One upright member, standing in 2.2 mm slots, carries two opposite arms of a small four-rotor craft; 200 are needed a year. Measured from the craft's centre (r) and the arms' underside (z = 0), it supports a centre plate at z = -2 to 0, locates plate and arm at r = 56 to 66.4, and holds down the 2 mm arm through its slot at r = 141.1 to 153, clear of a screw head from r = 166; it takes M3 leg bolts at r = 91.5 and 141, z = -6.3, clears nuts and studs that reach z = -6 at r = 21.6, a motor's shaft that ends at z = 1.2 at r = 117, and a deck below whose top lies at z = -17 out to r = 44, and leaves spare plate holes usable at r = 31.8 and, 3.2 mm to either side of its middle plane, at r = 38. At the centre it crosses a similar 2 mm member, slotted from above, whose web fills z = -16.5 to -12.5, and it must bear 9 N up at r = 117 on each side in flight and 87 N up at r = 110 in a drop.

The drop decides this piece: 87 N × 110 mm is 9.6 N m at the centre, just where the crossing cuts into the section. The crossing member is slotted from above, so this slot must open downward, on the edge that both loads pull apart. It therefore leaves a deep neck of 9 mm above it. That gives 9,570 / 27 = 354 MPa, which calls for 7075-T6 (500 MPa), laser-cut from 2 mm sheet and anodised.

The slot ends in a wide arc of 12 mm radius instead of a sharp notch. The rib is 13.5 mm deep, and its lower edge lies 3 mm lower out to r = 25, tapering off by r = 66, because two notches on each side take 4.5 mm from the top there.

A tab rises through plate and arm at r = 56.2 to 66.2. At the end a hook passes through the arm and reaches over it to r = 162.5, with 0.2 mm of play, so the arm needs no screw there. Inside corners that meet a neighbour are cleared, so that the sheets seat square.

The model, in build123d:

```python
"""Upper rib. Thrust and landings open its slot, so it has the deeper neck.
It is drawn lying flat: x is the brief's r, y is its z, and the sheet's thickness runs along the program's z."""

from build123d import *

SHEET = 2                       # frame, legs, decks and guard
PLAY = 0.2                      # round tabs, under hooks, and in printed and laser-cut holes
SLOT = SHEET + PLAY             # takes one sheet on edge
CUTTER = 1.5                    # for sheets that are routed; this one is laser-cut, with the same reliefs
RELIEF = CUTTER / 2 + 0.05      # radius of inside corners and dog bones
M3_HOLE = 3.2
M3_WIDE = M3_HOLE + PLAY
TAB = (56.2, 66.2)                          # the rib's tab, through centre plate and arm
HOOK, HOOK_NOSE = (141.3, 152.8), 162.5     # the rib's hook, through the arm and over its tip
MOTOR_R = 117
LEG_BOLTS_R, SPARE_HOLE_R = (91.5, 141), 67.5
RIB_DEPTH, RIB_NOTCHES, NOTCH_DEPTH, HOOK_TOP = 13.5, ((18, 25), (28, 41)), 4.5, 5.8
BELLY, BELLY_R = 3, 25                      # the ribs are this much deeper at the middle, out to this radius
UPPER_NECK = 9
KEYHOLE_R, KEYHOLE_H = 12, 3.5              # each halving slot ends in a wide arc: its radius and height
NOTCH_CORNERS = (2, 4)                      # radii in the inner and the outer notch
ARM_Z = 68                                  # height above the floor of the arms' underside, which is the brief's z = 0
LEG_BOLT_Z = ARM_Z - 6.3


def round_off(sketch, corners):
    """Rounds the sketch's corners, each given as (x, y, radius)."""
    for x, y, r in corners:
        fillet(sketch.vertices().sort_by_distance((x, y, 0))[0], r)


def dog_bones(corners):
    """Clears square inside corners, each given as (x, y) and the signs of the way into the opening."""
    with Locations(*[(x + 0.55 * dx, y + 0.55 * dy) for x, y, dx, dy in corners]):
        Circle(RELIEF, mode=Mode.SUBTRACT)


slot_opens = -1
neck = UPPER_NECK

floor, keel = -SHEET - NOTCH_DEPTH, -RIB_DEPTH - BELLY
slot_end = keel + neck if slot_opens > 0 else -SHEET - neck
with BuildPart() as part:
    with BuildSketch() as outline:
        Polygon((0, keel), (BELLY_R, keel), (TAB[1], -RIB_DEPTH), (HOOK[1] - 8.5, -RIB_DEPTH), (HOOK[1], -4), (HOOK[1], SLOT),
                (HOOK_NOSE, SLOT), (HOOK_NOSE, HOOK_TOP), (HOOK[0] + 4.5, HOOK_TOP), (HOOK[0], SHEET), (HOOK[0], 0), (TAB[1], 0),
                (TAB[1], SHEET), (TAB[0], SHEET), (TAB[0], -SHEET), (0, -SHEET), align=None)
        for near, far in RIB_NOTCHES:       # room for the nuts under the centre plate
            with Locations((near, floor)):
                Rectangle(far - near, 10, align=Align.MIN, mode=Mode.SUBTRACT)
        with Locations((MOTOR_R, 5.8)):     # room for the motor's shaft
            Circle(7.8, mode=Mode.SUBTRACT)
        round_off(outline, [(x, floor, r) for notch, r in zip(RIB_NOTCHES, NOTCH_CORNERS) for x in notch]
                  + [(HOOK_NOSE, SLOT, 1.5), (HOOK_NOSE, HOOK_TOP, 1.5), (HOOK[0] + 4.5, HOOK_TOP, 2),
                     (TAB[0], SHEET, RELIEF), (TAB[1], SHEET, RELIEF), (HOOK[1], -4, 2), (HOOK[1] - 8.5, -RIB_DEPTH, 2)])
        dog_bones([(TAB[0], -SHEET, -1, 1), (TAB[1], 0, 1, 1), (HOOK[0], 0, -1, 1), (HOOK[1], SLOT, 1, -1)])
        mirror(about=Plane.YZ)
        with Locations((0, slot_end + slot_opens * RIB_DEPTH / 2)):
            SlotOverall(RIB_DEPTH, SLOT, rotation=90, mode=Mode.SUBTRACT)
        with BuildSketch(mode=Mode.PRIVATE) as keyhole:
            with Locations((0, slot_end + slot_opens * KEYHOLE_R)):
                Circle(KEYHOLE_R)
            with Locations((0, slot_end)):
                Rectangle(2 * KEYHOLE_R, 2 * KEYHOLE_H, mode=Mode.INTERSECT)
            fillet(keyhole.vertices(), 1)
        add(keyhole.sketch, mode=Mode.SUBTRACT)
    extrude(amount=SHEET)
    with Locations(*[(s * r, LEG_BOLT_Z - ARM_Z) for r in (SPARE_HOLE_R, *LEG_BOLTS_R) for s in (1, -1)]):
        Hole(M3_WIDE / 2)

result = part.part
```
